- Arm that carries the torch column of a welding positioner, out from its tilting head.
- Datum: the outer face of a 100 × 66 mm mounting plate, 6 mm thick, to which one end is welded.
- Four M8 screws hold that plate, on a 76 × 40 mm pattern centred on the arm. Their 16 mm washers must stay accessible.
- A round column socket, 42 mm across, is welded upright on the arm's top, with its axis 246 mm from the datum.
- Load: up to 20 N m from column, carriage and torch when the head is tilted upright. The torch, up to 470 mm along the column, must not visibly sag.
- Spatter and dust; painted after welding.
- 600 a year.

Stiffness and the socket decide this part, not strength. The socket is 42 mm across and has to stand on the arm, so a 40 mm tube would be too narrow. I take 50 mm square tube with a 3 mm wall.

With I = (50⁴ − 44⁴) / 12 = 208,000 mm⁴, the 20 N m turn the socket by 20,000 × 246 / (210,000 × 208,000) = 0.0001 rad. At 470 mm along the column that is about 0.05 mm, which nobody will see. The stress is only 2.4 N/mm².

The length is 268 mm: 246 mm to the column's axis, 21 mm for the socket's radius and 1 mm beyond it.

The tube is S235, sawn square at both ends, with no holes. It fits between the plate's left and right screws, 76 mm apart, with 5 mm between tube and washers.

The part in build123d (millimetres):

```python
"""Bracket tube."""

from build123d import *

HEAD_W = 132
BRACKET = 50
BRACKET_WALL = 3
BRACKET_END = 340
BRACKET_PLATE_T = 6
CUT = Mode.SUBTRACT


def square_tube(size, wall):
    with BuildSketch() as section:
        RectangleRounded(size, size, 1.5 * wall)
        RectangleRounded(size - 2 * wall, size - 2 * wall, 0.5 * wall, mode=CUT)
    return section.sketch


BRACKET_START = HEAD_W / 2 + BRACKET_PLATE_T

with BuildPart() as tube:
    extrude(square_tube(BRACKET, BRACKET_WALL), amount=BRACKET_END - BRACKET_START)

result = tube.part
```
